- 3,000 a year, for a six-rotor drone used outdoors.
- This upper deck ties six rotor arms together and carries the battery.
- Datum: centre, y to the nose; arms every 60 degrees from +x.
- Each arm's flat root lies under the deck with M2.5 threads 83 mm out at ±8 mm, and 103 mm out at ±10.5 mm from its axis.
- Battery: 36 mm wide, 260 g, its length turned 25 degrees anticlockwise from y. Two straps, 20 x 1.2 mm, pass round pack and deck, 38 mm between centres, equally spaced about the datum.
- Leads with plugs 9 x 4 mm must come up from the bay below.
- A radio aerial stands on the deck, which must not screen it.
- Loads: 14 N down from the battery in a landing; 42 N along each arm axis from rotor thrust.

The forces run mostly in the plane of the deck, so a thin flat sheet is enough. It must not screen the aerial, which rules out aluminium and carbon. I choose 1.6 mm FR4, drilled and routed, since it needs no tooling of its own.

Six lobes reach 110 mm from the centre to cover the arm roots; between them the edge draws in to 74 mm. Each lobe has four 2.7 mm screw holes and a 5 mm hole on its axis.

Four slits, 23 x 2.2 mm, let the 20 x 1.2 mm straps through. They lie 38 mm apart across the pack, just outside its 36 mm width, so the straps pull nearly straight down. The whole pattern is turned 25 degrees with the pack.

Six three-cornered windows between the arm axes save weight and pass the plugs. Their inner corners have a large 16 mm radius.

The model, in CadQuery:

```python
"""Top plate."""

import math
import cadquery as cq

ARMS = 6
ARM_STEP = 360 / ARMS
PLATE_T = 1.6
PLATE_CORE_R = 74
LOBE_R = 110
LOBE_TIP_W, LOBE_ROOT_W = 31, 38
NOTCH_FILLET = 20
FRAME_HOLE_D = 2.7
INNER_SCREWS = [(83, 8), (83, -8)]
OUTER_SCREWS = [(103, 10.5), (103, -10.5)]
WINDOW_BASE_R, WINDOW_APEX_R, WINDOW_HALF = 60, 40, 30  # three-cornered windows of the top plate, before rounding
LOBE_HOLE_R, LOBE_HOLE_D = 94, 5


def lobed_outline():
    plate = cq.Workplane("XY").circle(PLATE_CORE_R).extrude(PLATE_T)
    lobe = (
        cq.Workplane("XY")
        .polyline([(60, -LOBE_ROOT_W / 2), (LOBE_R, -LOBE_TIP_W / 2), (LOBE_R, LOBE_TIP_W / 2), (60, LOBE_ROOT_W / 2)])
        .close()
        .extrude(PLATE_T)
    )
    for i in range(ARMS):
        plate = plate.union(lobe.rotate((0, 0, 0), (0, 0, 1), i * ARM_STEP))
    plate = (
        plate.edges("|Z")
        .filter(lambda e: math.hypot(e.Center().x, e.Center().y) < PLATE_CORE_R + 1)
        .fillet(NOTCH_FILLET)
    )
    return (
        plate.edges("|Z")
        .filter(lambda e: math.hypot(e.Center().x, e.Center().y) > LOBE_R)
        .fillet(1.5)
    )


BATTERY_W = 36
BATTERY_YAW = 25
STRAP_W = 20
STRAP_T = 1.2
STRAP_PITCH = 38

window = (
    cq.Workplane("XY")
    .polyline([(WINDOW_BASE_R, -WINDOW_HALF), (WINDOW_BASE_R, WINDOW_HALF), (WINDOW_APEX_R, 0)])
    .close()
    .extrude(PLATE_T)
)
window = window.edges("|Z").edges("<X").fillet(16)
window = window.edges("|Z").edges("<Y or >Y").fillet(3)

screw_holes = (
    cq.Workplane("XY")
    .pushPoints(INNER_SCREWS + OUTER_SCREWS)
    .circle(FRAME_HOLE_D / 2)
    .extrude(PLATE_T)
)

plate = lobed_outline()
for i in range(ARMS):
    plate = plate.cut(window.rotate((0, 0, 0), (0, 0, 1), (i + 0.5) * ARM_STEP))
    plate = plate.cut(screw_holes.rotate((0, 0, 0), (0, 0, 1), i * ARM_STEP))

lobe_holes = (
    cq.Workplane("XY")
    .polarArray(LOBE_HOLE_R, 0, 360, ARMS)
    .circle(LOBE_HOLE_D / 2)
    .extrude(PLATE_T)
)
# strap slits
slits = (
    cq.Workplane("XY")
    .transformed(rotate=(0, 0, BATTERY_YAW))
    .rarray(BATTERY_W + STRAP_T + 0.8, STRAP_PITCH, 2, 2)
    .slot2D(STRAP_W + 3, STRAP_T + 1, 90)
    .extrude(PLATE_T)
)

result = plate.cut(lobe_holes).cut(slits)
```
